Cover the front half of a low drive unit: hull, wheels and nose. Datum is the wheel axle and the top of the hull's flanges. The hull is 160 mm wide, with M4 nuts 90 mm either side, 60 mm ahead of and 12 mm behind the axle. The wheels' outer faces are 112 mm from the middle, their tops 18 mm down.

Directly over the axle, a spring stands on the cover on an M6 screw, with up to 92 N. Two struts, 18 mm wide and 4 mm thick, pass down through it, their inner faces 81.5 mm from the middle. They pivot 149 mm ahead and 94.5 mm down, and the cover must stop them at 6.5 degrees either way. An 86 mm wide control panel starts 180 mm ahead; the nose slopes down by 10 degrees from 167 to 221 mm. Rubber strips fill 4 mm on each side of the panel, and a 2 mm seam in the nose 72 mm either side of the middle. Under each front corner hangs a bumper, on a 2.9 mm tapping screw 96.5 mm from the middle and 206 mm ahead. A battery lid begins 30 mm behind. Mopped around; 20 a year.

One blank of 2 mm aluminium 5052, laser cut and folded, makes deck, side skirts, sloping fenders and the two cheeks beside the panel. Fewer joints mean fewer places for mop water. It is 240 mm wide, so the skirts hang 6 mm further out than the wheels.

The spring presses on the middle of a deck that spans about 156 mm. So the rear edge is folded down 16 mm between the hull's walls. Even if that lip took all 92 N, it would see 92 x 156/4/85 = 42 MPa.

Each strut has a slot 9 mm wide and 40 mm long. At deck height and 6.5 degrees, a strut's edge reaches 20 mm ahead of or behind its pivot, so the slot's ends are the stops and no extra parts are needed.

The screw holes are 5.2 mm for M4, because the hull's nuts sit on folded flanges whose place varies. Powder coat protects it from cleaning water.

The model, in CadQuery:

```python
"""Cover. The nose points to -y, and z = 0 is the floor: the axle lies at y = -20, the top of the hull's flanges at z = 118.
It comes off once the two screws of the struts' pivot are out and the struts are lifted away."""

import math
import cadquery as cq

UNIT_W, DECK_Z, KNEE_Y, NOSE_Y, SLOPE, NOSE_H, SKIRT = 240, 120, -187, -241, 10, 22, 18
LID_Y = 10
LID_GAP = 2
COVER_LIP = 16
GAUGE, GAUGE_R = 2, 2  # hull and cover sheet and its inside bend radius
SEAM_X = 72
SEAM = 2
PANEL_W = 86
PANEL_Y = -200
PANEL_GAP = 1.6
STRIP_W = 4
CORNER_D = 8
CORNER_OUT = 2
CORNER_SCREW_Y = -226
HULL_W = 160
HULL_Z = 29.5
COVER_SCREW_X, COVER_SCREW_YS = 90, (-80, -8)
COVER_HOLE = 5.2  # wide enough for the scatter of the hull's bends
PLATE_REAR_Y = -160
STRUT_W = 18
STRUT_SLOT = 9
SLOPE_L = (KNEE_Y - NOSE_Y) / math.cos(math.radians(SLOPE))
NOSE_Z = DECK_Z - (KNEE_Y - NOSE_Y) * math.tan(math.radians(SLOPE))
HULL_IN = HULL_W / 2 - GAUGE
GAUGE_BEND = GAUGE + GAUGE_R
CORNER_W = UNIT_W / 2 - SEAM_X - SEAM / 2
CORNER_X = (UNIT_W - CORNER_W) / 2
AXLE_Y = -20
PIVOT_BAR = 12
LOWER_SWING = 6.5
LOWER_Y = PLATE_REAR_Y - STRUT_W / 2
LOWER_Z = HULL_Z - PIVOT_BAR / 2
CLEAR = {3: 3.4, 4: 4.5, 5: 5.5, 6: 6.6}
SIDES = (-1, 1)
NOSE = cq.Plane(
    origin=(0, KNEE_Y, DECK_Z),
    xDir=(1, 0, 0),
    normal=(0, -math.sin(math.radians(SLOPE)), math.cos(math.radians(SLOPE))),
)  # the sloping top of the nose


def on_nose(y):
    """The y in the nose's plane of what lies at y in plan."""
    return (y - KNEE_Y) / math.cos(math.radians(SLOPE))


def toward(point, length, angle):
    return point[0] + length * math.cos(math.radians(angle)), point[1] + length * math.sin(math.radians(angle))


def bent(workplane, points, t, r):
    """Section of a sheet t thick, bent with inside radius r. The points run along one face, with the metal on their left."""
    corners = [cq.Vector(*p) for p in points]
    ways = [(b - a).normalized() for a, b in zip(corners, corners[1:])]
    lefts = [cq.Vector(-w.y, w.x) * t for w in ways]
    bends = []
    for k, corner in enumerate(corners[1:-1]):
        turn = math.atan2(ways[k].cross(ways[k + 1]).z, ways[k].dot(ways[k + 1]))
        radius = r + t if turn > 0 else r
        back = radius * abs(math.tan(turn / 2))
        bends.append((corner - ways[k] * back, corner + ways[k + 1] * back))

    section = workplane.moveTo(corners[0].x, corners[0].y)
    for start, end in bends:
        section = section.lineTo(start.x, start.y).tangentArcPoint((end.x, end.y), relative=False)
    far, near = corners[-1] + lefts[-1], corners[0] + lefts[0]
    section = section.lineTo(corners[-1].x, corners[-1].y).lineTo(far.x, far.y)
    for k in reversed(range(len(bends))):
        start, end = bends[k][0] + lefts[k], bends[k][1] + lefts[k + 1]
        section = section.lineTo(end.x, end.y).tangentArcPoint((start.x, start.y), relative=False)
    return section.lineTo(near.x, near.y).close()


COVER_SCREWS = [(s * COVER_SCREW_X, y) for s in SIDES for y in COVER_SCREW_YS]


def deck(front, rear):
    """The level top with its two skirts."""
    points = [(UNIT_W / 2, DECK_Z - SKIRT), (UNIT_W / 2, DECK_Z), (-UNIT_W / 2, DECK_Z), (-UNIT_W / 2, DECK_Z - SKIRT)]
    return bent(cq.Workplane("XZ", origin=(0, rear, 0)), points, GAUGE, GAUGE_R).extrude(rear - front)


def strut_reach(z):
    """How far from the lower pivot's y a strut's edge gets at the height z, at the end of its swing."""
    return STRUT_W / 2 / math.cos(math.radians(LOWER_SWING)) + (z - LOWER_Z) * math.tan(math.radians(LOWER_SWING))


half, knee, nose = UNIT_W / 2 - GAUGE_BEND, (KNEE_Y, DECK_Z), (NOSE_Y, NOSE_Z)
cheek_in, cheek_out = PANEL_W / 2 + STRIP_W + 0.2, SEAM_X - SEAM / 2
skirt_front = CORNER_OUT - CORNER_D + SLOPE_L - 1
rear, lip = LID_Y - LID_GAP, HULL_IN - GAUGE

top = bent(
    cq.Workplane("YZ"),
    [(rear, DECK_Z), knee, toward(knee, -on_nose(PANEL_Y) - PANEL_GAP, 180 + SLOPE)],
    GAUGE,
    GAUGE_R,
).extrude(half, both=True)

# a lip between the hull's walls bears the spring's seat
lip_gap = cq.Workplane("XY", origin=(0, rear, DECK_Z - GAUGE)).box(
    2 * HULL_IN, 2 * (GAUGE_BEND + GAUGE / 2), GAUGE, centered=(True, True, False)
)
seat_lip = bent(
    cq.Workplane("YZ"),
    [(rear, DECK_Z - COVER_LIP), (rear, DECK_Z), (AXLE_Y, DECK_Z)],
    GAUGE,
    GAUGE_R,
).extrude(lip, both=True)

fender = (
    cq.Workplane(NOSE)
    .center((half + SEAM_X + SEAM / 2) / 2, -(GAUGE_BEND + SLOPE_L) / 2)
    .rect(half - SEAM_X - SEAM / 2, SLOPE_L - GAUGE_BEND)
    .extrude(-GAUGE)
)
across = cq.Plane(origin=NOSE.toWorldCoords((0, -5, 0)), xDir=(1, 0, 0), normal=NOSE.yDir * -1)
skirt = bent(
    cq.Workplane(across),
    [(UNIT_W / 2, -SKIRT), (UNIT_W / 2, 0), (CORNER_X, 0)],
    GAUGE,
    GAUGE_R,
).extrude(skirt_front - 5)
cheek = bent(
    cq.Workplane("YZ", origin=(cheek_in, 0, 0)),
    [toward(knee, GAUGE_BEND, 180 + SLOPE), nose, (NOSE_Y, NOSE_Z - NOSE_H)],
    GAUGE,
    GAUGE_R,
).extrude(cheek_out - cheek_in)

cover = deck(KNEE_Y + GAUGE, rear).union(top).cut(lip_gap).union(seat_lip)
for piece in (fender, skirt, cheek):
    cover = cover.union(piece).union(piece.mirror("YZ"))

cover = (
    cover.copyWorkplane(cq.Workplane(NOSE))
    .pushPoints([(s * CORNER_X, on_nose(CORNER_SCREW_Y)) for s in SIDES])
    .hole(CLEAR[3], GAUGE)
)
cover = (
    cover.copyWorkplane(cq.Workplane("XY", origin=(0, 0, DECK_Z)))
    # the ends of these slots stop the struts
    .pushPoints([(s * (HULL_W + STRUT_SLOT) / 2, LOWER_Y) for s in SIDES])
    .rect(STRUT_SLOT, 2 * round(strut_reach(DECK_Z), 1))
    .cutBlind(-GAUGE_BEND)
    .pushPoints(COVER_SCREWS)
    .hole(COVER_HOLE, GAUGE)
    .pushPoints([(0, AXLE_Y)])
    .hole(CLEAR[6], GAUGE)  # for the spring's seat
)

result = cover
```
